A robot's wrist swings ±150° in a fork: a reducer in one cheek drives and locates it, and this part is the pivot in the other cheek, put in from outside. Measured along the pivot axis from the wrist's centre, the wrist body has a face at 42 mm with a 40 mm bore and four M4 threads on a 50 circle, a lip seal for a 60 mm shaft lies at 44.5 to 49.5, and a 60 × 78 × 10 ball bearing at 50 to 60. An 8 mm shaft runs through the pivot's middle in two sealed 22 × 7 ball bearings, which keep the grease from the belt, a belt passes at 70, the radial load is up to 1.3 kN, grease is inside, and 200 are needed a year.

The reducer already fixes the wrist along this axis, so a second fixed bearing would fight it. The journal is therefore 59.98 mm, free to slide in the 60 mm bearing, and the head behind it starts 0.5 mm beyond the bearing.

A 39.96 mm spigot, 16 mm long, centres the part in the wrist body and takes the radial load: 1,300 / (40 × 16) = 2 MPa. The load acts at the large bearing's middle, 21 mm outside the spigot's, so it also tilts the part, with 1,300 × 21 = 27 N m. The four M4 screws hold the part's face down against that: it puts about 0.3 kN on the worst-loaded one, and each clamps with some 4 kN. Their heads are sunk 4.5 mm into the end face at 66 mm, because standing proud they would touch the belt.

Seats for the small bearings are cut in both ends, with a 19 mm bore between them. That sets them as far apart as the part allows, 33 mm between centres, which keeps the shaft steady.

Everything is round about one axis, so it is turned from C45 bar, which also gives the seal a steel track. The journal enters the seal against its lip, and a chamfer of only 1 mm at 45°, starting at 58 mm across, could fold the lip over. The chamfer therefore starts at 56 mm across and is 3.5 mm long, at 30° to the axis. It ends at 45.5, short of the lip at about 48, and leaves 0.75 mm of the face outside the screw holes.

The part in OpenSCAD (millimetres):

```openscad
// Trunnion.

$fn = 180;

CLEARANCE = 4.5;  // M4
COUNTERBORE = 8;
PLAY = 0.02;  // a side, off the spigot
BEARING_FIT = 0.01;  // on the diameter: the small bearings' seats are so much tight, and the journal has twice as much play in the large bearing
LEAD_IN = 0.5;

FORK_OUT = 60;
SUPPORT_BEARING = [60, 78, 10];
SHAFT_BEARING = [8, 22, 7];
WRIST_HALF = 42;
WRIST_BORE = 40;
SEAL_LEAD_IN = [56, 3.5];  // the journal's chamfer, slim enough not to fold the seal's lip: diameter at its start, length
TRUNNION_PCD = 50;
TRUNNION_ENDS = [26, 66];
TRUNNION_SEAT = SHAFT_BEARING[1] - BEARING_FIT;
TRUNNION_JOURNAL = SUPPORT_BEARING[0] - 2 * BEARING_FIT;  // g6: it slides in its bearing, as the bend reducer alone locates the wrist along this axis
TRUNNION_HEAD = FORK_OUT + 0.5;
HEAD_RADIUS = 32;
BORE_RADIUS = 9.5;
SPIGOT_RADIUS = WRIST_BORE / 2 - PLAY;
SPIGOT_CHAMFER = 1;
SINK = 4.5;  // depth of the counterbores
eps = 0.01;

module body() {
    bottom = TRUNNION_ENDS[0];
    top = TRUNNION_ENDS[1];
    seat = TRUNNION_SEAT / 2;
    rotate_extrude()
        polygon([
            // spigot
            [SPIGOT_RADIUS - SPIGOT_CHAMFER, bottom],
            [SPIGOT_RADIUS, bottom + SPIGOT_CHAMFER],
            [SPIGOT_RADIUS, WRIST_HALF],
            // journal
            [SEAL_LEAD_IN[0] / 2, WRIST_HALF],
            [TRUNNION_JOURNAL / 2, WRIST_HALF + SEAL_LEAD_IN[1]],
            [TRUNNION_JOURNAL / 2, TRUNNION_HEAD],
            // head
            [HEAD_RADIUS, TRUNNION_HEAD],
            [HEAD_RADIUS, top - LEAD_IN],
            [HEAD_RADIUS - LEAD_IN, top],
            // bearing seats and the bore between them
            [seat + LEAD_IN, top],
            [seat, top - LEAD_IN],
            [seat, top - SHAFT_BEARING[2]],
            [BORE_RADIUS, top - SHAFT_BEARING[2]],
            [BORE_RADIUS, bottom + SHAFT_BEARING[2]],
            [seat, bottom + SHAFT_BEARING[2]],
            [seat, bottom + LEAD_IN],
            [seat + LEAD_IN, bottom]
        ]);
}

module screw_holes() {
    for (angle = [45 : 90 : 315])
        rotate([0, 0, angle])
            translate([TRUNNION_PCD / 2, 0, 0]) {
                translate([0, 0, WRIST_HALF - eps])
                    cylinder(d = CLEARANCE, h = TRUNNION_ENDS[1] - WRIST_HALF + 2 * eps);
                translate([0, 0, TRUNNION_ENDS[1] - SINK])
                    cylinder(d = COUNTERBORE, h = SINK + 2 * eps);
            }
}

difference() {
    body();
    screw_holes();
}
```
